Job: hold a track's gearmotor in the side of a welded steel frame.

The opening lies between two upright posts, 276 apart, above a rail. Zero is the corner where the front post's rear face meets the rail's top. The drive axis is 182 behind and 79 above it. The gearbox has a flat 120 x 120 face centred on that axis, with four M8 threads, 16 deep, at 38 each way. A shaft collar of 36 diameter passes outwards through the middle.

A wall sheet covers the posts' outer faces, so nothing may stand proud of them apart from screw heads. The gearbox face may sit at most 10 inside them, because a basket passes behind the motor.

Peak torque is 150 N m, with up to 1 kN across the shaft. A bearing outside the track's sprocket carries the shaft's other end. Salt and sand. 40 a year.

Torque and shaft pull both act in the plane of the opening, so a flat plate welded to the posts and the rail takes them edge-on. I laser cut it from 6 mm S235, 276 wide and 150 high. Set flush with the posts' outer faces, it puts the gearbox 6 inside them, within the 10 allowed.

The gearbox face reaches from 19 to 139 above the rail, so the plate backs all of it. Four 9 mm holes take M8 screws from outside. They lie 53.7 from the axis, so peak torque puts 150 / (4 x 0.0537) = 700 N on each, and the pull across the shaft adds up to 1000 / 4 = 250 N. Together that is 950 / (8 x 6) = 20 MPa of bearing pressure in the plate. An M8 x 20 leaves 14 mm in the gearbox thread.

The middle hole is 50, which gives the collar 7 all round. In front there is a 70 x 90 window with rounded corners, which ends 25 short of the gearbox.

The model, in FreeCAD:

```python
"""Motor plate, in the machine's coordinates: x runs to the rear and z up.

The brief's zero is at x = 370, z = 145, and the middle of the plate's thickness at y = 0.
"""

import FreeCAD as App
import Part
from FreeCAD import Vector

SIDES = (-1, 1)  # left, right
CLEAR = {3: 3.4, 4: 4.5, 5: 5.5, 6: 6.6, 8: 9, 10: 11, 12: 13.5}
BELLY = 105
SEAM = 561
TUBE = 40
REAR_POST = 666
MOUNT_POSTS = (-330, 350)
MOTOR_PLATE_T = 6
SPROCKET = (552, 224)
REDUCER_BOLT = 38


def square(size, other=None):
    return [(a * size / 2, b * (other or size) / 2) for a in SIDES for b in SIDES]


def hole(x, z, radius):
    return Part.makeCylinder(radius, 2 * MOTOR_PLATE_T, Vector(x, -MOTOR_PLATE_T, z), Vector(0, 1, 0))


POST_Z = (BELLY + TUBE, SEAM - TUBE)

left, right = MOUNT_POSTS[1] + TUBE / 2, REAR_POST - TUBE / 2
plate = Part.makeBox(
    right - left, MOTOR_PLATE_T, 295 - POST_Z[0], Vector(left, -MOTOR_PLATE_T / 2, POST_Z[0])
)

x, z = SPROCKET
cuts = [hole(x, z, 25)]
cuts += [hole(x + dx, z + dz, CLEAR[8] / 2) for dx, dz in square(2 * REDUCER_BOLT)]

window = Part.makeBox(
    70, 2 * MOTOR_PLATE_T, 90, Vector(left + 62 - 70 / 2, -MOTOR_PLATE_T, 220 - 90 / 2)
)
corners = [e for e in window.Edges if e.BoundBox.YLength > MOTOR_PLATE_T]
cuts.append(window.makeFillet(15, corners))

result = plate.cut(cuts)
Part.show(result)
```
